- Upright post in the front opening of an indoor switch box, between a screwed cover and the fuse door. Zero: the box's lower left front corner; x right, y back, z up (mm).
- The opening runs from z 25 to 438. The post goes in from the front and fits behind the sheet below and above it (y 0 to 2), with screws at x 303, z 14 and x 335, z 448. These and all the screws below are 5.5 mm tapping screws.
- Cover: lies on the post at y 2; screws x 333, z 73 and 403.
- Insulating shield: against the post's right side, x 353; screws y 42, z 130 and 315.
- Two catches on that side: 8 mm pivots at y 24, z 89 and 419. Each has a 4 mm pin 22 behind its pivot, to be stopped at level and 11° up. Spring anchors: 4 mm grooved pins, y 46, z 39 and 369.
- Door plunger: Ø10 along y at x 355, z 447, with an Ø18 collar.
- 1,500 a year.

The post needs one face to the front for the cover and one to the side for the catches and shield. An angle gives both: 2 mm DC01 steel, laser-cut, bent once and powder coated. The front flange is 60 mm wide, and the side leg reaches back to y 60.

The flange runs from z 7 to 457, so it laps 18 mm behind the sheet below the opening and 19 mm behind the one above. Being longer than the opening, it is swung in at a tilt.

The plunger crosses its upper end. The leg therefore stops at z 436, 2 mm under the collar, and the flange above it ends at x 348, 2 mm beside the plunger.

Each catch's pin runs in a curved slot, 4.2 mm wide, whose ends stop it both ways. No separate stops are needed.

The anchor pins are pressed in. Their grooves grip a plain hole, so the 4 mm holes are drilled to H11, not reamed, and masked from the powder. The slots and the 8.2 mm pivot holes are masked too: a coat of 0.06 to 0.08 mm on each side would leave only 0.04 to 0.08 mm of their 0.2 mm play.

CAD program (build123d, mm):

```python
"""Mullion."""

from build123d import *

WALL = 2
CORNER = 7
STRIP = 438
MULLION_X, MULLION_DEEP = (293, 353), 60
MIDDLE = 238                                    # level of the door's centre and the middle pole
PILOT = 4.4
WASHER_T = 1.6
STUD_HOLE = 8.2
SPRING_PIN = 4
SKIN = 1.5
COVER_X, COVER_Z, COVER_TAB = (21, 324), (20, 440), 192
CATCH_Y, CATCH_PITCH, CATCH_TAIL, CATCH_TURN = 24, 330, 22, 11
CATCH_RISE, CATCH_SPAN = 16, 50                 # pivot above the grip; between the spring's pins
INSULATION = 3
UP = (0, 0, 1)
FRONT = (0, -1, 0)
BACK = (0, 1, 0)
LEFT = (-1, 0, 0)
RIGHT = (1, 0, 0)
FROM_TOP = (Align.CENTER, Align.CENTER, Align.MAX)


def at(x, y, z, way=UP):
    """A place whose own z points along way: for a screw, to the side of its head."""
    return Location(Plane((x, y, z), x_dir=BACK if way[0] else RIGHT, z_dir=way))


def behind(places, depth):
    """The places of the nuts or washers on the far side."""
    return [p * Pos(0, 0, -depth) * Rot(180, 0, 0) for p in places]


MULLION_SCREWS = [at(303, 0, 14, FRONT), at(335, 0, STRIP + 10, FRONT)]
CATCH_Z = [MIDDLE + side * CATCH_PITCH / 2 for side in (-1, 1)]
COVER_SCREWS = ([at(12, -SKIN, z, FRONT) for z in (46, 410)] + [at(COVER_X[1] + 9, WALL - SKIN, z, FRONT) for z in CATCH_Z]
                + [at(COVER_TAB, -SKIN, COVER_Z[1] + 8.5, FRONT)])
SHIELD_SCREWS = [at(MULLION_X[1] + INSULATION, 42, z, RIGHT) for z in (130, 315)]
CATCH_X = MULLION_X[1] + WASHER_T
PIVOT_Z = [z + CATCH_RISE for z in CATCH_Z]
CATCHES = [at(CATCH_X, CATCH_Y, z, RIGHT) for z in PIVOT_Z]
CATCH_STUDS = [at(MULLION_X[1] - WALL, CATCH_Y, z, LEFT) for z in PIVOT_Z]
CATCH_PINS, CATCH_ANCHORS = ([at(MULLION_X[1] - 3, CATCH_Y + CATCH_TAIL, z - drop, RIGHT) for z in PIVOT_Z] for drop in (0, CATCH_SPAN))


def level(plane, value):
    """One of the three main planes, moved to that x, y or z."""
    return plane.offset(value * sum(plane.z_dir))


def bent(plane, points, t, start, end, radius=None):
    """Sheet, t thick, on the left of a line through the points, from start to end across the plane."""
    radius = radius or t
    line = [Vector(p) for p in points]
    left = [(b - a).normalized().rotate(Axis.Z, 90) for a, b in zip(line, line[1:])]
    corners = list(zip(left[:1] + left, left + left[-1:]))
    other = [p + (m + n) * t / (1 + m.dot(n)) for p, (m, n) in zip(line, corners)]
    turns_left = [m.cross(n).Z > 0 for m, n in corners[1:-1]]
    with BuildPart() as sheet:
        with BuildSketch(level(plane, start)) as section:
            outline(*line, *other[::-1])
            for p, q, turn in zip(line[1:], other[1:], turns_left):
                for corner, outer in ((p, turn), (q, not turn)):
                    fillet(section.vertices().sort_by_distance(corner)[0], radius + t * outer)
        extrude(amount=end - start, dir=[abs(c) for c in plane.z_dir])
    return sheet.part


def block(xs, ys, zs, mode=Mode.ADD):
    """A box between two x, two y and two z."""
    with Locations(tuple(sum(pair) / 2 for pair in (xs, ys, zs))):
        Box(*(abs(b - a) for a, b in (xs, ys, zs)), mode=mode)


def holes(d, places, depth=16):
    with Locations(*places):
        Cylinder(d / 2, depth, align=FROM_TOP, mode=Mode.SUBTRACT)


def outline(*points, radius=0, mode=Mode.ADD):
    with BuildSketch() as shape:
        with BuildLine():
            Polyline(*points, close=True)
        make_face()
        if radius:
            fillet(shape.vertices(), radius)
    return add(shape.face() if shape.face().normal_at().Z > 0 else -shape.face(), mode=mode)


left, right = MULLION_X
with BuildPart() as mullion:
    add(bent(Plane.XY, [(left, WALL), (right, WALL), (right, MULLION_DEEP)], WALL, CORNER, STRIP - 2))
    block((left, right - 5), (WALL, 2 * WALL), (STRIP - 2, STRIP + 19))
    holes(PILOT, MULLION_SCREWS + COVER_SCREWS + SHIELD_SCREWS, 6)
    holes(STUD_HOLE, CATCH_STUDS)
    holes(SPRING_PIN, behind(CATCH_ANCHORS, 0))
    with BuildSketch(*[Plane(catch) for catch in CATCHES]):     # the slot stops the catch both ways
        SlotArc(Edge.make_circle(CATCH_TAIL, start_angle=0.25, end_angle=CATCH_TURN - 0.25), 4.2)
    extrude(amount=-5, mode=Mode.SUBTRACT)

result = mullion.part
```
